The orbiting tray of a tube mixer stands on four rubber mounts inside the case. This part links one mount to the tray, through a hole in the deck. Heights are in mm from the mount's top face, on the leg's axis.

- The mount has a 28 mm steel face and an M8 stud, 20 long, pointing up.
- The tray's underside is at 38. The tray is 2.5 thick there, with a 6.6 mm hole on the axis.
- The deck lies at 11.5 to 13 and has a 35 mm hole. The part circles in it at 1.8 mm radius and must keep at least 3 mm away.
- The mount pushes back with 54 N sideways, acting at -10. The direction turns at up to 2,500 rpm, for 5,000 hours.
- About 36 N presses down.
- Leaked samples and 70% ethanol run past it.
- Make 4,800 a year, four per mixer.

This is a spacer with a thread at each end, so it is turned from bar. 6061-T6 keeps the moving mass low and stands up to spills. The 19 mm diameter cleans up 20 mm bar and leaves (35 - 19) / 2 - 1.8 = 6.2 mm to the deck all round the orbit.

The length is the full 38 mm between mount and tray. The M8 thread is 22 mm deep for the 20 mm stud, and the M6 thread for the tray's screw is 12 mm deep. Together they take 34 mm, so 4 mm stays between them. The tapping drills meet there and leave an open bore, which does no harm as stud and screw close both ends.

Bending is greatest at the tray: 54 N x 48 mm = 2.6 N m. On the 17 mm face inside the 1 mm chamfer, less the M6 hole, that is about 5.5 MPa, low for a load that reverses at every turn.

CAD program (FreeCAD, mm):

```python
"""Leg cap, drawn upside down: the tray's end is at z = 0, the mount's end at z = 38."""

import FreeCAD as App
import Part
from FreeCAD import Vector
from math import radians, tan

CAP_D = 19
CAP_L = 38
TAP_DRILL = {3: 2.5, 4: 3.3, 5: 4.2, 6: 5, 8: 6.8}
BLIND = {4: (10, 13), 5: (10, 13), 6: (12, 15), 8: (22, 26)}  # depth of thread and of drill
DOWN = Vector(0, 0, -1)


def tapped(d):
    """A blind tapped hole going down from z = 0, with its drill's point."""
    thread, drill = BLIND[d]
    core = TAP_DRILL[d] / 2
    hole = Part.makeCylinder(d / 2, thread, Vector(0, 0, 0), DOWN)
    bore = Part.makeCylinder(core, drill, Vector(0, 0, 0), DOWN)
    point = Part.makeCone(core, 0, core * tan(radians(20)), Vector(0, 0, -drill), DOWN)
    return hole.multiFuse([bore, point]).removeSplitter()


d = CAP_D
length = CAP_L

end = Part.makeCylinder(d / 2, length)
end = end.makeChamfer(1, [e for e in end.Edges if isinstance(e.Curve, Part.Circle)])
end = end.cut(tapped(6).rotated(Vector(0, 0, 0), Vector(1, 0, 0), 180))
end = end.cut(tapped(8).translated(Vector(0, 0, length)))

result = end.removeSplitter()
Part.show(result)
```
